I need a watertight housing that goes over a gearmotor in a pool robot, to work at 3 m and up to 35 °C. There are two per robot, so 40,000 a year. The datum is the open end; z runs along the motor.

- The motor is 36 mm across and up to 84 mm long, with terminals 5 mm beyond that. In one of the two uses it sheds 16 W, which a soft sleeve brings to your inner wall.
- The open end meets a 56 mm square flange with a 46 x 2.5 O-ring in a groove. Four 3.5 x 16 thread-forming screws come through that flange, 4.4 mm thick, on a 44 mm square.
- A 4 mm cable leaves at the far end, sealed and anchored. Allow 10 mm for its wires to turn.
- Between z 32 and 57 the can must pass a ring of 44 mm bore.

Pressure hardly matters here: 0.03 MPa on a 21.7 mm radius and a 2 mm wall is 0.3 MPa. Heat sets the wall. Over 80 mm of length, 2 mm of ABS costs about 1.1 K/W, or 18 K at 16 W, and a thicker wall would add to that in proportion.

The bore is 39.4 mm at the mouth and narrows by 0.55 degrees a side, so a long core can be drawn. At the motor's far end it is still 37.8 mm. Outside, the can is 42.8 mm at z 32 and passes the ring.

It is 112 mm deep inside. The cable's cup, 8 mm wide and 10 mm deep, is sunk into the closed end and opens to the water, so pressure seats its resin. That leaves 13 mm above the terminals.

The flange is plain and flat for the O-ring. Four 14 mm bosses take the screws, each tied to the barrel by a rib. It is moulded in one shot, without slides.

The model, in build123d:

```python
"""Motor can."""

from functools import cache
from math import radians, sqrt, tan
from build123d import *

ADD = Mode.ADD
CUT = Mode.SUBTRACT
SIDES, STANDING = (-1, 1), (Align.CENTER, Align.CENTER, Align.MIN)
DRAFT, RIB_DRAFT = 1, 0.6
PILOT = {2.9: 2.3, 3.5: 2.8, 4.2: 3.3}  # for thread-forming screws
FLANGE_W = 56
CASE_PITCH = 44
CAN_BORE, CAN_L, CAN_WALL, CAN_DRAFT = 39.4, 112, 2, 0.55
CABLE_D = 4
POT_D = 8
POT_L = 10
POT_FLOOR = 2


def lean(height, angle=DRAFT):
    return abs(height) * tan(radians(angle))


def outline(*corners):
    """A sketch through (x, y) corners; (x, y, r) is a rounded one."""
    with BuildSketch() as sketch:
        Polygon(*[c[:2] for c in corners], align=None)
        for x, y, r in (c for c in corners if len(c) == 3 and c[2] > 0):
            fillet(sketch.vertices().sort_by_distance((x, y, 0))[0], r)
    return sketch.sketch


def prism(sketch, z0, z1, draft=RIB_DRAFT, mode=ADD, on=Plane.XY):
    """Extrudes a sketch from z0 to z1 above a plane; its sides lean in toward z1."""
    solids = []
    for face in sketch.faces():
        solid = extrude(Pos(0, 0, z0) * face, abs(z1 - z0), dir=(0, 0, z1 - z0), mode=Mode.PRIVATE).solid()
        if draft:
            sides = [f for f in solid.faces() if abs(f.normal_at().Z) < 1e-6]
            solid = solid.draft(sides, Plane((0, 0, z0), z_dir=(0, 0, z1 - z0)), draft)
        solids.append(on.location * solid)
    add(solids, mode=mode)


def pad(x0, x1, y0, y1, z0, z1, r=0, draft=RIB_DRAFT, mode=ADD, on=Plane.XY):
    """A rectangular boss or pocket, at its full size at z0."""
    prism(outline((x0, y0, r), (x1, y0, r), (x1, y1, r), (x0, y1, r)), z0, z1, draft, mode, on)


def peg(d, z0, z1, draft=RIB_DRAFT, mode=ADD, on=Plane.XY):
    """A round boss or hole, d across at z0."""
    base, height = Plane((0, 0, z0), x_dir=(1, 0, 0), z_dir=(0, 0, z1 - z0)), abs(z1 - z0)
    with Locations(on.location * base.location):
        if draft:
            Cone(d / 2, d / 2 - lean(height, draft), height, align=STANDING, mode=mode)
        else:
            Cylinder(d / 2, height, align=STANDING, mode=mode)


def pilot(screw, z0, z1, mode=CUT):
    """The cored hole for a thread-forming screw, at its size half way down."""
    peg(PILOT[screw] + lean(z1 - z0, RIB_DRAFT), z0, z1, mode=mode)


def spun(*corners, mode=ADD, on=Plane.XY):
    """Revolves (r, z) corners about the plane's normal."""
    solid = revolve(Plane.XZ.location * outline(*corners).face(), Axis.Z, mode=Mode.PRIVATE).solid()
    add(on.location * solid, mode=mode)


def potting_well(face_z, way, mode):
    """A cup round a cable, open to the water at face_z, so that the pressure seats the resin in it."""
    end = face_z + way * (POT_L + POT_FLOOR)
    if mode == ADD:
        peg(POT_D + 4.2, face_z + way, end)
    else:
        peg(POT_D, face_z, face_z + way * POT_L, mode=CUT)
        peg(CABLE_D + 0.2, face_z, end, 0, CUT)


CASE_SCREWS = [(a * CASE_PITCH / 2, b * CASE_PITCH / 2) for a in SIDES for b in SIDES]


def can_r(z):
    """The can's inside, z above its flange."""
    return CAN_BORE / 2 - lean(z, CAN_DRAFT)


@cache
def make_motor_can():
    r, end_r = can_r(0), can_r(CAN_L)
    with BuildPart() as can:
        pad(-FLANGE_W / 2, FLANGE_W / 2, -FLANGE_W / 2, FLANGE_W / 2, 0, 3.5, (FLANGE_W - CASE_PITCH) / 2, DRAFT)
        spun((0, 1), (r + CAN_WALL, 1), (end_r + CAN_WALL, CAN_L + CAN_WALL, 2.5 + CAN_WALL), (0, CAN_L + CAN_WALL))
        with PolarLocations(0, 4, 45):
            pad(r + 1, CASE_PITCH / sqrt(2), -1, 1, 1, 12)
        with Locations(*CASE_SCREWS):
            peg(7.8, 1, 14)
            pilot(3.5, 0, 14)
        spun((0, 0), (r, 0), (end_r, CAN_L, 2.5), (0, CAN_L), mode=CUT)
        potting_well(CAN_L + CAN_WALL, -1, ADD)
        potting_well(CAN_L + CAN_WALL, -1, CUT)
    return can.part


result = make_motor_can()
```
